The piston of an air cylinder runs in this barrel, which needs a 27.0 mm bore for the piston's O-ring and holds 13.8 bar in humid indoor air. Its ends rest on a flat shoulder at 0 and on spring washers at 156.45 mm, which with air and friction press it endwise with up to 340 N; each end is pushed through a 1.5 mm thick O-ring lying in a 30.5 mm groove, which must seal on a 28 mm outside, and the nearest groove begins 1.55 mm from the tube's end. We make 5,000 cylinders a year, with one barrel in each.

Bore and seals leave a wall of only 0.5 mm, so the choice is drawn 304 stainless tube. Hoop stress is 1.38 × 27 / (2 × 0.5) = 37 MPa, against a yield of 215. The tube is faced to length, chamfered and honed, and the outside stays as drawn.

Each end tapers by 0.25 mm a side over 0.9 mm. Its nose is then 27.5 mm across, the same as the bore of the seated O-ring (30.5 − 2 × 1.5), so it enters without cutting the ring. The full diameter starts before the groove does.

Inside, the edge is only broken by 0.05 mm. A real lead-in there would use up the end face, which is 0.2 mm wide and at the shoulder carries 340 N on 17 mm², or 20 MPa. The price is that the piston has to be fitted through a tapered sleeve.

The part in FreeCAD (millimetres):

```python
"""Tube."""

import FreeCAD as App
import Part
from FreeCAD import Vector

BORE, STROKE = 27.0, 146.05
CAP_T = 12.7
FLOOR = 4
SHOULDER = CAP_T / 2                            # the tube bears on the rear one, the wave washers on the front one
PISTON_T = 8
BODY_L = FLOOR + PISTON_T + STROKE + CAP_T
WAVE_T = 0.5
WAVE_FITTED = 1.1
TUBE_Z = SHOULDER + WAVE_FITTED + WAVE_T        # the tube's front end
TUBE_D = 28                                     # drawn tube; its outside is not machined
TUBE_L = BODY_L - SHOULDER - TUBE_Z
TUBE_LEAD, TUBE_LEAD_L = 0.25, 0.9              # the nose enters the bore of the seated tube seal
TUBE_BREAK = 0.05                               # the wall has no room for a second lead-in: the piston takes a sleeve

inner, outer = BORE / 2, TUBE_D / 2
end = [(inner, TUBE_BREAK), (inner + TUBE_BREAK, 0), (outer - TUBE_LEAD, 0), (outer, TUBE_LEAD_L)]

points = [Vector(r, 0, z) for r, z in end + [(r, TUBE_L - z) for r, z in reversed(end)]]
profile = Part.Face(Part.makePolygon(points + points[:1]))
tube = profile.revolve(Vector(0, 0, 0), Vector(0, 0, 1), 360)

result = tube
Part.show(result)
```
